The moving end of a cable chain must follow a sliding table, and this piece links the two. From the centre of the table's top face, x is to the right and y to the rear. The table ends at x = 70 mm and has two M4 threads at x = 52 mm, y = -8 and 22 mm. Behind them a gusset stands on the table, its front face at y = 41.5 mm, and reaches out to x = 58.7 mm. The chain's end link is 52 mm wide and centred on x = 129 mm. Its flat foot must rest 54.8 mm above the table, where two M4 countersunk screws come down at y = 33 mm, 20 mm apart. Chain and leads weigh on it with about 10 N and pull along y with as much. Thirty are needed a year.

The chain lies beside the table and well above it, so the link is a step: a foot on the table, an upright web and a shelf. Two folds in one strip of 1.9 mm steel make it.

The strip is 58 mm wide along y, the direction in which the chain is towed. The web therefore takes the pull in its own plane, where it is stiff. The weight acts 77 mm from the foot's screws: 0.77 N m on 58 x 1.9² / 6 = 35 mm³ gives 22 MPa, which is low for steel.

The web's outer face stands at x = 88 mm, past the table's edge and 15 mm short of the chain. The foot has two 5 mm holes for M4 screws. Its rear edge, at y = 41 mm, is only 0.5 mm from the gusset; the play in the holes lets it be set clear. Two 5.4 mm holes in the shelf take clinch nuts, since the sheet alone holds too little thread. The piece is powder coated.

The model, in FreeCAD:

```python
"""Y tow bracket."""

import math

import FreeCAD as App
import Part
from FreeCAD import Vector

THICK_SHEET = 1.9
PLATE_10 = 9.53
PLATE_13 = 12.7
BEAM_Z = 1127
WING_TOP = 82
HEAD_X, HEAD_Y = 7, -155
Y_BASE_Z = BEAM_Z + WING_TOP + PLATE_13
Y_CHAIN = dict(w=52, lane=136, top=1368, moving=-172)
CHAIN_SCREW = 50
CHAIN_SCREWS = (-10, 10)
Y_TOW_SCREWS = (52, (-8, 22))
TABLE_Z = Y_BASE_Z + WING_TOP
CLINCH_HOLE = {3: 4.2, 4: 5.4, 5: 6.4}


def prism(outline, start, end):
    """Extrudes square corners (x, z, radius) along y."""
    corners = [Vector(x, start, z) for x, z, radius in outline]
    bends = []
    for k, corner in enumerate(corners):
        radius = outline[k][2]
        back = (corners[k - 1] - corner).normalize() * radius
        ahead = (corners[(k + 1) % len(corners)] - corner).normalize() * radius
        middle = corner + (back + ahead) * (1 - math.sqrt(0.5))
        bends.append((corner + back, middle, corner + ahead))
    edges = []
    for k, (first, middle, last) in enumerate(bends):
        edges.append(Part.LineSegment(bends[k - 1][2], first).toShape())
        if outline[k][2]:
            edges.append(Part.Arc(first, middle, last).toShape())
    return Part.Face(Part.Wire(edges)).extrude(Vector(0, end - start, 0))


def pierced(shape, points, d, through):
    """Round holes that are cut with the outline."""
    return shape.cut([Part.makeCylinder(d / 2, through, Vector(*p)) for p in points])


def make_y_tow_bracket():
    top = Y_CHAIN["top"] - TABLE_Z - PLATE_10
    lane = Y_CHAIN["lane"] - HEAD_X
    end = Y_CHAIN["moving"] - HEAD_Y
    t = THICK_SHEET
    foot, web, tip = Y_TOW_SCREWS[0] - 8, 88, lane + Y_CHAIN["w"] / 2

    # Sheet folded square; the inside radius is one thickness
    outline = [
        (foot, 0, 0),
        (web, 0, 2 * t),
        (web, top - t, t),
        (tip, top - t, 0),
        (tip, top, 0),
        (web - t, top, 2 * t),
        (web - t, t, t),
        (foot, t, 0),
    ]
    bracket = prism(outline, end, end + CHAIN_SCREW + 8)

    x, ys = Y_TOW_SCREWS
    bracket = pierced(bracket, [(x, y, 0) for y in ys], 5, t)
    bracket = pierced(bracket, [(lane + dx, end + CHAIN_SCREW, top - t) for dx in CHAIN_SCREWS], CLINCH_HOLE[4], t)
    return bracket


result = make_y_tow_bracket()
Part.show(result)
```
